Two of these form the side walls of an underwater arm's upper link, 60 a year, each between two 3 mm steel sheets that carry the loads and that it must hold apart, while the sea and knocks get at its edges. From the shoulder pivot, with x along the arm, the elbow pivot is at (310, 0); at both pivots 24 mm steel hubs and nuts pass through, with three 7 mm sleeves evenly spaced on an 18 mm radius, the first 47° from x at the shoulder and 107° at the elbow, and at (217, 38) and (100.5, −40.5) steel bosses pass through, 22 mm round with 10 mm wide ears that reach 19 mm each way along x. An actuator loads each boss sideways with up to 4.2 kN in work, 11 mm inside the wall, and two covers are screwed to the front (−y) and rear edges with M4 screws, at x = −4, 132 and 262 in front and 82, 186 and 276 at the rear.

Since the steel takes the load, this wall can be a light spacer that doesn't corrode: HDPE, milled from 15 mm sheet. Thickness matters to the steel. With 15 mm the inner sheet bears 1.53 times the boss's load; with 10 mm it would be 1.74 times.

The outline follows the hardware, with 29 mm radii round the pivots and 16.5 mm round the bosses, joined by two straight and two hollow edges. That makes it 368 mm long.

Hubs and bosses get about 0.1 mm of play; the steel sheets to which they are clamped take their load. That play is there only at the temperature of milling, so the wall is assembled at the same one. Between the pivots HDPE shrinks about 0.04 mm more than steel for each degree, which makes 0.7 mm from a 20 °C shop to 4 °C water. The steel then holds the wall stretched by 0.2%, at about 2 MPa, and HDPE yields at about 25. The sleeves press into 7 mm holes and let the screws clamp steel to steel. They are 15 mm long, and sheet sold as 15 mm can be some tenths thicker, so any that is over is first faced down to 15 mm; otherwise the plastic would take the clamping and creep.

Three holes in the front edge and three in the rear take inserts for the covers. They are 5 mm wide and 11 mm deep, at mid-thickness, with 5 mm of plastic on each side. The outer edges have 1 mm chamfers.

CAD program (CadQuery, mm):

```python
"""Cheek."""

import math
import cadquery as cq

ARM_LENGTH = 310
SHOULDER_SEAT = (217, 38)
ELBOW_SEAT = (100.5, -40.5)
PLATE_T = 15
PLATE_EDGE = 1
STUB_SCREW_X = 14
STUB_BOSS = (22, 10, 4.5)
PIVOT_NUT_D = 24
PIVOT_SCREW_R = 18
PIVOT_SLEEVE_D = 7
SEAT_PLAY = 0.1
CHEEK_END_R, CHEEK_SEAT_R, CHEEK_COVE_R = 29, 16.5, 298
ARM_PIVOTS = (((0, 0), 47), ((ARM_LENGTH, 0), 107))  # place, and the angle of the first of three screws
INSERT_HOLE = (5, 11)
FRONT = dict(side=-1, screws=(-4, 132, 262))
REAR = dict(side=1, screws=(82, 186, 276))


def polar(radius, angle, centre=(0, 0)):
    return centre[0] + radius * math.cos(math.radians(angle)), centre[1] + radius * math.sin(math.radians(angle))


def bearing(a, b):
    return math.degrees(math.atan2(b[1] - a[1], b[0] - a[0]))


def pivot_screws(centre, angle):
    return [polar(PIVOT_SCREW_R, angle + 120 * k, centre) for k in range(3)]


ARM_PIVOT_SCREWS = [p for pivot in ARM_PIVOTS for p in pivot_screws(*pivot)]


def boss_pocket(seat):
    middle, ear, blend = STUB_BOSS
    width = ear + 2 * SEAT_PLAY
    return (
        cq.Workplane("XY")
        .slot2D(2 * STUB_SCREW_X + width, width)
        .extrude(PLATE_T)
        .union(cq.Workplane("XY").circle(middle / 2 + SEAT_PLAY).extrude(PLATE_T))
        .edges("|Z")
        .filter(lambda e: abs(e.Center().x) < STUB_SCREW_X - 1)
        .fillet(blend)
        .translate((*seat, 0))
    )


def arm_outline():
    """Round ends and two round seats, joined in turn by a straight and a hollow edge."""
    rounds = [((0, 0), CHEEK_END_R), (ELBOW_SEAT, CHEEK_SEAT_R), ((ARM_LENGTH, 0), CHEEK_END_R), (SHOULDER_SEAT, CHEEK_SEAT_R)]
    ends, coves = [], {}
    for k, ((a, ra), (b, rb)) in enumerate(zip(rounds, rounds[1:] + rounds[:1])):
        way, far = bearing(a, b), math.dist(a, b)
        if k % 2:
            da, db = ra + CHEEK_COVE_R, rb + CHEEK_COVE_R
            out = way - math.degrees(math.acos((da**2 + far**2 - db**2) / (2 * da * far)))
            centre = polar(da, out, a)
            start, end = polar(ra, out, a), polar(rb, bearing(b, centre), b)
            middle = ((start[0] + end[0]) / 2, (start[1] + end[1]) / 2)
            coves[k] = polar(CHEEK_COVE_R, bearing(centre, middle), centre)
        else:
            out = way - math.degrees(math.acos((ra - rb) / far))
            start, end = polar(ra, out, a), polar(rb, out, b)
        ends.append((start, end))

    outline = cq.Workplane("XY").moveTo(*ends[0][0])
    for k, out in enumerate((270, 0, 90, 180)):
        if k in coves:
            outline = outline.threePointArc(coves[k], ends[k][1])
        else:
            outline = outline.lineTo(*ends[k][1])
        centre, radius = rounds[(k + 1) % 4]
        outline = outline.threePointArc(polar(radius, out, centre), ends[(k + 1) % 4][0])
    return outline.close()


plate = arm_outline().extrude(PLATE_T)


def cheek_edge(x, side):
    """y of the cheek's front (-1) or rear (1) edge."""
    line = cq.Edge.makeLine(cq.Vector(x, -99, PLATE_T / 2), cq.Vector(x, 99, PLATE_T / 2))
    hits = [v.Y for v in plate.val().intersect(line).Vertices()]
    return round(side * max(side * y for y in hits), 2)


COVER_FIXINGS = [(x, cheek_edge(x, cover["side"]), cover["side"]) for cover in (FRONT, REAR) for x in cover["screws"]]

cheek = plate.faces("|Z").edges().chamfer(PLATE_EDGE)
cheek = cheek.cut(
    cq.Workplane("XY").pushPoints([p for p, _ in ARM_PIVOTS]).circle((PIVOT_NUT_D + SEAT_PLAY) / 2).extrude(PLATE_T)
)
cheek = cheek.cut(cq.Workplane("XY").pushPoints(ARM_PIVOT_SCREWS).circle(PIVOT_SLEEVE_D / 2).extrude(PLATE_T))
for seat in (SHOULDER_SEAT, ELBOW_SEAT):
    cheek = cheek.cut(boss_pocket(seat))
for x, y, side in COVER_FIXINGS:
    face = cq.Plane(origin=(x, y + 2 * side, PLATE_T / 2), xDir=(1, 0, 0), normal=(0, side, 0))
    cheek = cheek.cut(cq.Workplane(face).circle(INSERT_HOLE[0] / 2).extrude(-(INSERT_HOLE[1] + 2)))

result = cheek
```
